This carriage links two ball guide blocks to the tool side of a vertical slide, with the drive belt running between them. From the rail's seat (z = 0, x along the travel, y across), the guide blocks end at z 24 with M4 threads at x ±20.5, y ±13; a bridge plate lies at z 52 and brings M4 screws at x ±22, y ±26; the belt and its clamp hang below that plate within y ±17, down to z 32; and a sensor flag is screwed underneath with two M3 at x 21 and 29, y 23. Its ends, 80 mm apart, strike buffers at y -26, z 36, a cover leaves 67 mm of width, and the 50 N payload acts at z 136. Yearly need: 300.

Belt and clamp take the middle, so the load has to go round them. I mill a channel from 6061: a 7 mm floor on the guide blocks and two ribs, 10 mm wide, that rise 21 mm to the bridge plate. It is 62 mm wide, 2.5 mm clear of the cover on each side.

The floor ends at z = 31, 1 mm under the clamp. The guide blocks' M4 heads are therefore sunk in counterbores that leave 2.6 mm under them; their tops lie at z = 30.6. A key reaches them between the ribs, before the bridge goes on.

The payload acts 84 mm beyond the bridge joint, which gives 4.2 N m, or about 48 N on each of two screws 44 mm from the others. M4 threads 9 mm deep in the ribs hold that easily. One rib also meets the buffers, and the flag's M3 threads, 6 mm deep, lie in the floor under the other.

The model, in CadQuery:

```python
"""Z carriage."""

import cadquery as cq

PITCH = {3: 0.5, 4: 0.7, 5: 0.8, 6: 1, 8: 1.25, 10: 1.5}
TAP_DRILL = {3: 2.5, 4: 3.3, 5: 4.2, 6: 5, 8: 6.8, 10: 8.5}
CLEARANCE = {3: 3.4, 4: 4.5, 5: 5.5, 6: 6.6, 8: 9, 10: 11}
COUNTERBORE = {3: 6, 4: 7.5, 5: 9.5, 6: 11}


def grid(xs, ys):
    return [(x, y) for x in xs for y in ys]


def pair(size, middle=0):
    return middle + size, middle - size


BLOCK_TOP = 24
BLOCK_HOLE_Y = 13
BLOCK_XS = pair(20.5)
BLOCK_SCREW_Z = BLOCK_TOP + 2.6
FLAG_SCREWS = grid(pair(4), (-7,))
Z_CARRIAGE_HALF = 40
Z_CARRIAGE_W = 62
Z_CARRIAGE_TOP = 31
Z_RIB_Y = 26
Z_BRIDGE_Z = 52
Z_FLAG_AT = (25, 30)
BRIDGE_SCREWS = grid(pair(22), pair(Z_RIB_Y))


def tap(places, size, depth):
    """A blind thread; the drill goes three pitches further."""
    return places.cboreHole(TAP_DRILL[size], size, depth, depth + 3 * PITCH[size])


def counterbore(places, size, depth, grip):
    return places.cboreHole(CLEARANCE[size], COUNTERBORE[size], depth - grip, depth)


def make_z_carriage():
    top = cq.Workplane("XY", origin=(0, 0, Z_CARRIAGE_TOP))
    bridge = cq.Workplane("XY", origin=(0, 0, Z_BRIDGE_Z))
    flag = cq.Workplane(cq.Plane(origin=(*Z_FLAG_AT, BLOCK_TOP), xDir=(-1, 0, 0), normal=(0, 0, -1)))

    carriage = (
        cq.Workplane("XY", origin=(0, 0, BLOCK_TOP))
        .box(2 * Z_CARRIAGE_HALF, Z_CARRIAGE_W, Z_CARRIAGE_TOP - BLOCK_TOP, centered=(True, True, False))
        .copyWorkplane(top)
        .pushPoints(grid((0,), pair(Z_RIB_Y)))
        .box(2 * Z_CARRIAGE_HALF, Z_CARRIAGE_W - 2 * Z_RIB_Y, Z_BRIDGE_Z - Z_CARRIAGE_TOP, centered=(True, True, False))
    )
    carriage = counterbore(
        carriage.copyWorkplane(top).pushPoints(grid(BLOCK_XS, pair(BLOCK_HOLE_Y))),
        4, Z_CARRIAGE_TOP - BLOCK_TOP, BLOCK_SCREW_Z - BLOCK_TOP,
    )
    carriage = tap(carriage.copyWorkplane(flag).pushPoints(FLAG_SCREWS), 3, 6)
    carriage = tap(carriage.copyWorkplane(bridge).pushPoints(BRIDGE_SCREWS), 4, 9)
    return carriage


result = make_z_carriage()
```
